The front of a small three-wheeled toy robot rests on one free-running wheel in the middle, and that wheel is yours. Its axle lies 12.4 mm above a hard, level floor. Two sleeves form the axle and push onto the wheel from left and right. Each bears on it 2.4 mm from the mid-plane and has a hexagon socket, 5.7 mm deep. It is 4.2 mm across flats over its last 2 mm, and widens from there by 0.7° a side to its mouth. The sleeves turn with the wheel, so there is no bearing in it. It may have to carry the robot's whole weight of 1 N. Behind it a turning disc comes to 18.5 mm from the axle. A child assembles it by hand and may take it apart again. 200,000 a year.

With 1 N on it the wheel is hardly loaded, so stiffness in moulding and an easy push fit decide its shape.

- **Tread:** 24.8 mm across, from the axle's height, which leaves 6.1 mm to the disc behind. It is 2.8 mm wide with edges rounded by 0.4 mm.
- **Body:** a 1.2 mm web joins a 1.4 mm rim to the hub, with six low ribs on each face. Web and rim are nearly alike, so the rim should cool round. The hub is 3.7 mm thick round its hole, three times the web, so it sets the cooling time and its faces may sink a little.
- **Hub:** 9.4 mm across and 4.8 mm long, which puts its faces where the sleeves bear.
- **Keys:** a hexagon 5.5 mm long on each side, 0.02 mm tight over a straight part and tapered at its tip. A child can start it easily and pull it off again. A 2 mm hole through the middle keeps the keys from sinking.

It is injection moulded in ABS. Both faces are alike, with the parting at the middle of the web, so it fits either way round.

CAD program (CadQuery, mm):

```python
"""Roller."""

import math
import cadquery as cq

DRAFT = 0.7
TIGHT = 0.02
LEAD_IN = 0.4
GRIP = 2.8
BIG_HEX = 4.2
HEX_LENGTH = 5.5
HUB_X = 2.4
ROLLER_D = 24.8
HUB_D = 9.4

END = HUB_X + HEX_LENGTH
SLOPE = math.tan(math.radians(DRAFT))


def hexagon(flats, z):
    return cq.Workplane("XY", origin=(0, 0, z)).polygon(6, flats / math.cos(math.radians(30)))


def key(flats, root, tip):
    """A hexagonal peg for a socket: drafted at its root, straight where it grips, tapered at its tip."""
    knee, neck = tip - GRIP, tip - LEAD_IN
    return (
        hexagon(flats + 2 * (knee - root) * SLOPE, root).extrude(knee - root, taper=DRAFT)
        .union(hexagon(flats, knee).extrude(neck - knee))
        .union(hexagon(flats, neck).extrude(tip - neck, taper=30))
    )


# One half, from the mould's parting up: rim, web and hub
rim_r = ROLLER_D / 2
pocket_r = rim_r - 1.4
hub_r = HUB_D / 2
half = (
    cq.Workplane("XZ")
    .polyline([
        (0, 0),
        (rim_r, 0),
        (rim_r - 1.4 * SLOPE, 1.4),
        (pocket_r, 1.4),
        (pocket_r - 0.8 * SLOPE, 0.6),
        (hub_r - 0.6 * SLOPE, 0.6),
        (hub_r - HUB_X * SLOPE, HUB_X),
        (0, HUB_X),
    ])
    .close()
    .revolve(360, (0, 0), (0, 1))
)
half = (
    half.edges("%CIRCLE")
    .filter(lambda e: e.radius() > 12 and e.Center().z > 1)
    .fillet(0.4)
)

# Spokes, with their ends inside the hub and the rim
spokes = (
    cq.Workplane("XY")
    .polarArray((4 + pocket_r) / 2, 0, 360, 6)
    .rect(pocket_r - 4 + 1, 1)
    .extrude(1.1, taper=DRAFT)
)

boss = cq.Solid.makeCone(1.5, 1.5 - 1.2 * SLOPE, 1.2)
bosses = (
    cq.Workplane("XY")
    .polarArray(8, 30, 360, 3)
    .eachpoint(lambda loc: boss.moved(loc), True)
)

# A hexagon for an axle sleeve, with a drafted bore
bore = cq.Solid.makeCone(1 - END * math.tan(math.radians(0.5)), 1, END)
half = (
    half.union(spokes)
    .union(bosses)
    .union(key(BIG_HEX + TIGHT, HUB_X, END))
    .cut(cq.Workplane(obj=bore))
)

result = half.mirror("XY", union=True)
```
